Needed: 4,000 screws a year, each working the spindle lock of a bench gauge by hand.

Measure along the screw from the plane of the spindle's axis. The frame has a 15 mm bore from 18 mm in front of that plane to 5 mm behind it, then an M8 × 1.25 thread to 18 mm behind. A brass wedge sits loose on the screw in the bore. It is 12.5 mm long with an 8.1 mm hole, and its front face is 16 mm in front of the plane when locked. The screw pushes it with about 190 N and must also draw it back, using a standard snap ring for an 8 mm shaft, 0.8 mm wire.

An aluminium hand wheel, 7 mm thick with a 10 mm bore, goes on the outer end and passes on 0.3 N·m. It must not reach the frame's face as the wedge goes in. The bench is indoors and oily.

The screw has to push, pull and be turned, so each job gets its own step on one turned bar.

- **Push:** a 12 mm shoulder bears on the wedge and still enters the 15 mm bore.
- **Pull:** a groove 13 mm from the shoulder, 7.2 mm at its bottom, takes the snap ring. The ring's near face lies 12.6 mm from the shoulder, so the wedge has 0.1 mm of play.
- **Thread:** the 8 mm shank is 33 mm long and reaches 17 mm behind the plane, which puts 12 mm of it in the frame's thread. Only the last 16 mm is threaded; the wedge rides on plain shank.
- **Wheel:** the 12 mm neck is 9.5 mm long and holds the wheel 7.5 mm off the frame. Beyond it a knurled seat, 10.05 mm across and 8 mm long, is a press fit in the wheel and stands 1 mm proud.

Free-cutting steel 11SMnPb30 suits the turning, grooving and threading. Zinc plating protects it.

The model, in CadQuery:

```python
"""Lock screw. The shoulder at z = 0 pushes the wedge; the far end is knurled into the wheel."""

import cadquery as cq

RING_AT = 13
RING_GROOVE_D = 7.2
RING_GROOVE_R = 0.5
LOCK_M = 8
LOCK_SHANK_L = 33
LOCK_NECK_D, LOCK_NECK_L = 12, 9.5
WHEEL_T = 7
WHEEL_BORE = 10
WHEEL_GRIP = 0.05
STUD_PROUD = 1
CHAMFER, THREAD_CHAMFER = 0.5, 1

screw = (
    cq.Workplane("XY")
    .circle(LOCK_M / 2)
    .extrude(-LOCK_SHANK_L)
    .faces(">Z")
    .workplane()
    .circle(LOCK_NECK_D / 2)
    .extrude(LOCK_NECK_L)
    .faces(">Z")
    .workplane()
    .circle((WHEEL_BORE + WHEEL_GRIP) / 2)
    .extrude(WHEEL_T + STUD_PROUD)
)
screw = screw.faces("<Z").edges().chamfer(THREAD_CHAMFER)
screw = screw.faces(">Z").edges().chamfer(CHAMFER)

ring_groove = (
    cq.Workplane("XZ")
    .moveTo(RING_GROOVE_D / 2 + RING_GROOVE_R, -RING_AT)
    .circle(RING_GROOVE_R)
    .revolve(360, (0, 0, 0), (0, 1, 0))
)

result = screw.cut(ring_groove)
```
